The fixed housing under a turning outdoor camera. Zero is the underside of the floor below it, on the pan axis.

Below: a round floor, 166 across, rim at z 6, with a 150 mm spigot 2 high and four M3 holes on a 157 circle, at 45 degrees to the front. Above: a turntable, 166 across, underside z 63. Between them turns a spindle with a 20 mm journal in two 6004 bearings (20 x 42 x 12), the lower one from z 29, under a 30 x 42 x 5 shaft seal.

Inside goes the pan motor: 42.3 square with its corners cut back by 4, 30 long upwards from z 26, axis 49.3 mm to the rear. To tension its belt it slides 2.5 in and 1.5 out. Its bracket takes three M3 screws on a 49 circle at z 26, one of them at the front. A 44 x 26 display shows at the front, centre z 39.

The turning part weighs 3 kg, centred at z 170; shocks 3 g. Rain and jets. 60 a year.

Bearing seat and outside must share one axis, or the turntable would stand visibly off-centre on the housing. So both are turned in one chucking, from 6061; the room inside and the display's window are milled.

A hub 56 mm across hangs from the 5 mm roof and holds both bearings in one 42 mm bore, between a lip and a circlip groove, with the seal on top. At 3 g, 88 N act 129 mm above the bearings' middle: 11.4 N m, or 950 N on each, 12 mm apart; with its half of the 88 N the upper one bears 993 N. A 6004 bears about 5 kN at rest.

The motor decides the inside. Slid out, its corner reaches a radius of 74, so the room is 75. Slid in, it would hit the hub, which therefore has a flat at 25.5. The 8 mm wall that remains takes the floor's M3 threads. The top ends at z 62, 1 mm under the turntable.

The shaft seal closes only the top. At z 6 the floor's joint would be bare metal on metal, and jets would get through it. So the whole 8 mm rim, round the screws too, gets a film of sealant before the floor is screwed on. It is a non-setting one, because the floor must come off again to tension the belt. The display is bonded into its window all round.

The model, in FreeCAD:

```python
"""Camera base."""

import math
import FreeCAD as App
import Part
from FreeCAD import Vector

HUB_LIP = 3
HUB_LIP_D = 35
HUB_BEARING = (20, 42, 12)  # 6004
CLIP_GROOVE_D, CLIP_GROOVE_W = 44.5, 1.85  # DIN 472, 42 x 1.75
CAMERA_R = 83
PLATE_T = 6
BASE_H = 62
BASE_WALL = 8
BASE_ROOF = 5
BASE_PCD = 157
DISPLAY, DISPLAY_R, DISPLAY_Z = (44, 26), 3.5, 39
BASE_THREAD = 8.5
PAN_HUB_THREAD = 7.5
PAN_HUB_D = 56
PAN_HUB_Z = 26
PAN_HUB_PCD = 49
PAN_HUB_FLAT = 25.5
PAN_SEAT = PAN_HUB_Z + HUB_LIP
PAN_CLIP = PAN_SEAT + 2 * HUB_BEARING[2]
PITCH = {2: 0.4, 2.5: 0.45, 3: 0.5, 4: 0.7, 5: 0.8, 6: 1, 8: 1.25}


def polar(r, degrees):
    return r * math.cos(math.radians(degrees)), r * math.sin(math.radians(degrees))


def ring(d, count, first=0):
    """The points of a bolt circle."""
    return [polar(d / 2, first + 360 * k / count) for k in range(count)]


def at_z(z, points):
    return [Vector(x, y, z) for x, y in points]


def block(x0, x1, y0, y1, z0, z1):
    return Part.makeBox(x1 - x0, y1 - y0, z1 - z0, Vector(x0, y0, z0))


def drill(points, d, depth):
    return [Part.makeCylinder(d / 2, depth, point) for point in points]


def tap(points, d, depth):
    """Blind threads, with the tap drill's run beyond them."""
    return drill(points, d, depth) + drill(points, round(d - PITCH[d] + 0.01, 1), depth + 2 * PITCH[d])


def panel(w, h, r, z, y0, y1):
    """A block along y with round corners."""
    body = block(-w / 2, w / 2, y0, y1, z - h / 2, z + h / 2)
    return body.makeFillet(r, [e for e in body.Edges if e.BoundBox.YLength > (y1 - y0) / 2])


def turned(profile):
    """Revolves (radius, z) points about z."""
    points = [Vector(r, 0, z) for r, z in profile]
    face = Part.Face(Part.makePolygon(points + points[:1]))
    return face.revolve(Vector(0, 0, 0), Vector(0, 0, 1), 360)


BASE_BORE = 2 * (CAMERA_R - BASE_WALL)
BASE_SCREWS = ring(BASE_PCD, 4, 45)
PAN_BRACKET_SCREWS = ring(PAN_HUB_PCD, 3, 30)
BASE_OUTSIDE = [(CAMERA_R, PLATE_T), (CAMERA_R, BASE_H - 1), (CAMERA_R - 1, BASE_H)]
BASE_SEAT = [(HUB_BEARING[1] / 2 + 0.5, BASE_H), (HUB_BEARING[1] / 2, BASE_H - 0.5), (HUB_BEARING[1] / 2, PAN_SEAT), (HUB_LIP_D / 2, PAN_SEAT), (HUB_LIP_D / 2, PAN_HUB_Z)]

base = turned([*BASE_OUTSIDE, *BASE_SEAT, (PAN_HUB_D / 2, PAN_HUB_Z), (PAN_HUB_D / 2, BASE_H - BASE_ROOF), (BASE_BORE / 2, BASE_H - BASE_ROOF), (BASE_BORE / 2, PLATE_T)])
base = base.cut(block(-PAN_HUB_D / 2, PAN_HUB_D / 2, PAN_HUB_FLAT, PAN_HUB_D / 2 + 1, PAN_HUB_Z - 1, BASE_H - BASE_ROOF))
base = base.cut(drill([Vector(0, 0, PAN_CLIP)], CLIP_GROOVE_D, CLIP_GROOVE_W))
base = base.cut(tap(at_z(PLATE_T, BASE_SCREWS), 3, BASE_THREAD))  # the whole rim gets non-setting sealant, between it and the floor
base = base.cut(tap(at_z(PAN_HUB_Z, PAN_BRACKET_SCREWS), 3, PAN_HUB_THREAD))
base = base.cut(panel(*DISPLAY, DISPLAY_R, DISPLAY_Z, -CAMERA_R - 1, BASE_WALL + 6 - CAMERA_R))  # the display is bonded in all round

result = base.removeSplitter()
Part.show(result)
```
